This body is the corner of a 90° fitting for ultrapure water and acids, at 7 bar cold and 2.5 bar at 200 °C; we need 20,000 a year and can machine, weld or mould plastics, moulding up to 5.5 mm thick. Measured from the crossing of the port axes, large port first, sleeves seat at 27 and 11.2 mm, each with a 3 mm tongue (21.67/19.27 and 11.04/8.64 mm diameters) to seal on both faces and a 40° lip around a 16.4 or 7.0 mm bore; tube over them measures 21.44 and 10.96 mm, swelling to 23.92 and 11.74 mm at 47.9 and 41.2 mm. Nuts with 28x2 and 18x1.5 mm trapezoidal threads push with 1,320 and 390 N, and gauge rings rest at 22 and 20.8 mm, their two opposed keys (2.5 wide, 2.8 high, reaching 0.5 mm inside the thread) square to the ports' plane.

PFA stands the acids and the heat, and 20,000 a year pay for an injection mould. It parts in the plane of both ports, with a core slide in each.

The sealing grooves are 1.0 mm wide for 1.2 mm tongues, so both faces are tight. Each lip lands on a 45° cone and touches at the bore first. The tapered socket mouths wedge the tube behind its swelling.

With a plain 7 mm bore, the 21.2 mm small neck would be about 7 mm thick. Its socket therefore runs down to 7.6 mm from the crossing, which leaves 5.2 mm. There the large bore would break into the groove, so its crown is flattened at 4.8 mm and 2.8 mm of wall remains.

The large neck is only 22 mm across, so a 32 mm flange carries the ring. Hoop stress in this neck is 0.7 × (11² + 8.15²)/(11² − 8.15²) = 2.4 MPa. The key notches face the mould halves and need no slides.

The model, in CadQuery:

```python
"""Body."""

import cadquery as cq
from math import cos, radians, sqrt, tan

DRAFT, BORE_DRAFT = 0.6, 0.5
SLOPE, BORE_SLOPE = tan(radians(DRAFT)), tan(radians(BORE_DRAFT))
EDGE = 0.4
TUBE_WALL = 1.59  # inch PFA tube
NECK_BLEND = 1.5
FLANGE_D, FLANGE_T, FLANGE_DRAFT = 32, 3.2, 4
PAD_L, PAD_H, PAD_X, PAD_PROUD, PAD_R, PAD_DRAFT = 12.5, 11.5, -2, 0.4, 1.5, 5
THREAD_LEAD_IN = 0.8
WAIST_PLAY = 0.2  # round the tube's end in the socket
FLOOR_T = 2.8  # between the small groove and the large bore
MOUTH_BITE = 0.05  # the tapered mouth wedges the tube on the back of the bulge, more as the lip sinks in
GROOVE_W, GROOVE_DEPTH, GROOVE_ROUND, GROOVE_LEAD_IN = 1, 3.6, 0.3, 0.15  # sealing groove
NOSE_ANGLE = 30
BACK_ANGLE = 20
CREST_L = 2
LAND = 0.2  # flat tip of the sleeve's nose and lip
HOLE_PLAY = 0.4
END_WALL = 4.8  # the nut's closed end, beyond its threaded pocket
FACE_PROUD = 1.8  # the nut's end thickens toward its pressing face
CLICK_GAP = 1  # pressing face to nose at the first click; the stretched wall of about 1.35 springs them apart
STOP_T = 3.6
KEY_W = 2.5
KEY_CATCH = 0.5
KEY_H = 2.8
KEY_PLAY = 0.2
KEY_AT = 90  # degrees from the plane of the legs


class LARGE:
    leg = cq.Plane(origin=(0, 0, 0), xDir=(0, 0, 1), normal=(-1, 0, 0))
    tube = 19.05  # takes 3/4 inch PFA tube, 19.05 x 15.87
    thread = 28  # maker's own stub trapezoidal thread, self-locking; drawn plain
    seat, cone, waist_wall, bulge, face_w = 27, 0.8, 1.4, 1.4, 1.6
    neck_d, shoulder, rise = 22, 22, 1.1
    nut_at, nut_l, tab_h = 29, 29.5, 1.3


class SMALL:
    leg = cq.Plane.named("XY")
    tube = 9.53  # takes 3/8 inch PFA tube, 9.53 x 6.35
    thread = 18  # maker's own stub trapezoidal thread, self-locking; drawn plain
    seat, cone, waist_wall, bulge, face_w = 11.2, 0.5, 1, 0.5, 0.6
    neck_d, shoulder, rise = 21.2, 20.8, 0.9
    nut_at, nut_l, tab_h = 26.5, 24, 1


PORTS = (LARGE, SMALL)
NOSE_SLOPE, BACK_SLOPE = tan(radians(NOSE_ANGLE)), tan(radians(BACK_ANGLE))


def covered(p, radius):
    # The tube's outside where it is stretched over this radius; its wall thins
    return sqrt(radius ** 2 + (p.tube / 2) ** 2 - p.bore_r ** 2)


for p in PORTS:
    p.bore_r = p.tube / 2 - TUBE_WALL
    p.waist_r = p.bore_r + p.waist_wall
    p.crest_r = p.waist_r + p.bulge
    p.throat_r = covered(p, p.waist_r) + WAIST_PLAY
    p.hole_r = (p.tube + HOLE_PLAY) / 2
    p.face_r = p.hole_r + p.face_w
    p.nut_depth = p.nut_l - END_WALL
    # The nut's travel until its tabs land on the ring's stops, and until they first reach the nubs
    p.to_stop = p.nut_at - p.tab_h - p.shoulder - STOP_T
    p.to_click = p.to_stop - p.rise
    # From the seat: the nose begins opposite the rim of the nut's pressing face
    face = p.nut_at + p.nut_depth - FACE_PROUD - p.to_click - p.seat
    p.nose = face - (p.crest_r + CLICK_GAP / cos(radians(NOSE_ANGLE)) - p.face_r) / NOSE_SLOPE
    p.tip = p.nose + (p.crest_r - p.bore_r - LAND) / NOSE_SLOPE
    p.crest = p.nose - CREST_L
    p.waist = p.crest - p.bulge / BACK_SLOPE
    p.socket_r = p.throat_r - p.crest * BORE_SLOPE
    p.lip_r = p.bore_r + (p.tip + p.cone) * BORE_SLOPE
    # The socket ends behind the crest, so the nut never bottoms on it
    p.mouth = p.seat + p.crest


def passage(p):
    # The room in one leg: socket with a tapered mouth, sealing groove, cone seat and bore
    groove_r, floor = p.socket_r - GROOVE_W, p.seat - GROOVE_DEPTH
    mouth_r = covered(p, p.crest_r) - MOUTH_BITE
    corner_r = p.lip_r - (p.seat - p.cone) * BORE_SLOPE
    taper = (covered(p, p.crest_r) - covered(p, p.waist_r)) / (p.crest - p.waist)
    room = (
        cq.Workplane("XZ")
        .polyline([
            (0, -corner_r), (0, p.mouth), (mouth_r, p.mouth),
            (p.throat_r, p.mouth - (mouth_r - p.throat_r) / taper),
            (p.socket_r, p.seat), (p.socket_r, floor), (groove_r, floor),
            (groove_r, p.seat - EDGE), (groove_r - GROOVE_LEAD_IN, p.seat),
            (p.lip_r + p.cone, p.seat), (p.lip_r, p.seat - p.cone), (corner_r, 0)])
        .threePointArc((corner_r * sqrt(0.5), -corner_r * sqrt(0.5)), (0, -corner_r))
        .close()
        .revolve(360, (0, 0, 0), (0, 1, 0))
        .edges(cq.selectors.BoxSelector((-1, -1, floor - EDGE), (1, 1, floor + EDGE)))
        .fillet(GROOVE_ROUND)
    )
    if p is LARGE:
        # The bore's crown dips under the small socket and leaves a full wall there
        crown = SMALL.seat - GROOVE_DEPTH - FLOOR_T
        dip = (
            cq.Workplane("XZ")
            .polyline([
                (crown - 2 * p.lip_r * SLOPE, -p.lip_r), (p.lip_r, -p.lip_r),
                (p.lip_r, SMALL.socket_r + FLOOR_T), (crown, SMALL.socket_r + FLOOR_T)])
            .close()
            .extrude(p.lip_r, both=True)
            .edges("|Y and >Z").edges("<X")
            .fillet(FLOOR_T - EDGE)
        )
        room = room.cut(dip)
    return cq.Workplane(obj=room.val().moved(cq.Location(p.leg)))


def spigot(p):
    # The threaded outside of a socket
    end = (
        cq.Workplane("XY", origin=(0, 0, p.shoulder))
        .circle(p.thread / 2)
        .extrude(p.mouth - p.shoulder)
        .faces(">Z").edges()
        .chamfer(THREAD_LEAD_IN)
    )
    # Two square notches take the keys of the gauge ring
    notches = (
        cq.Workplane("XY", origin=(0, 0, p.shoulder))
        .polarArray(p.thread / 2, KEY_AT, 360, 2)
        .rect(2 * (KEY_CATCH + KEY_PLAY), KEY_W + 2 * KEY_PLAY)
        .extrude(KEY_H + KEY_PLAY)
    )
    end = end.cut(notches)
    return cq.Workplane(obj=end.val().moved(cq.Location(p.leg)))


neck_r, front = LARGE.neck_d / 2, -LARGE.shoulder
back = front + FLANGE_T

# Large neck with the ball corner and the flange behind its ring
body = (
    cq.Workplane("XY")
    .polyline([
        (neck_r, 0), (front, 0), (front, FLANGE_D / 2), (back, FLANGE_D / 2),
        (back + (FLANGE_D / 2 - neck_r) * tan(radians(FLANGE_DRAFT)), neck_r), (0, neck_r)])
    .threePointArc((neck_r * sqrt(0.5), neck_r * sqrt(0.5)), (neck_r, 0))
    .close()
    .revolve(360, (0, 0, 0), (1, 0, 0))
    .edges(cq.selectors.BoxSelector((front + EDGE, -1, -1), (-EDGE, 1, 1)))
    .fillet(EDGE)
)

# Small neck, blended in
small_neck = cq.Workplane("XY").circle(SMALL.neck_d / 2).extrude(SMALL.shoulder)
body = (
    body.union(small_neck)
    .edges(cq.selectors.BoxSelector((-neck_r, -neck_r, 2), (neck_r, neck_r, neck_r)))
    .fillet(NECK_BLEND)
)

# Label pads
pad = (
    cq.Workplane("XZ", origin=(PAD_X, -neck_r / 2, 0))
    .placeSketch(cq.Sketch().rect(PAD_L, PAD_H).vertices().fillet(PAD_R))
    .extrude(neck_r / 2 + PAD_PROUD, taper=PAD_DRAFT)
)
body = body.union(pad).union(pad.mirror("XZ"))

for p in PORTS:
    body = body.union(spigot(p)).cut(passage(p))

result = body
```
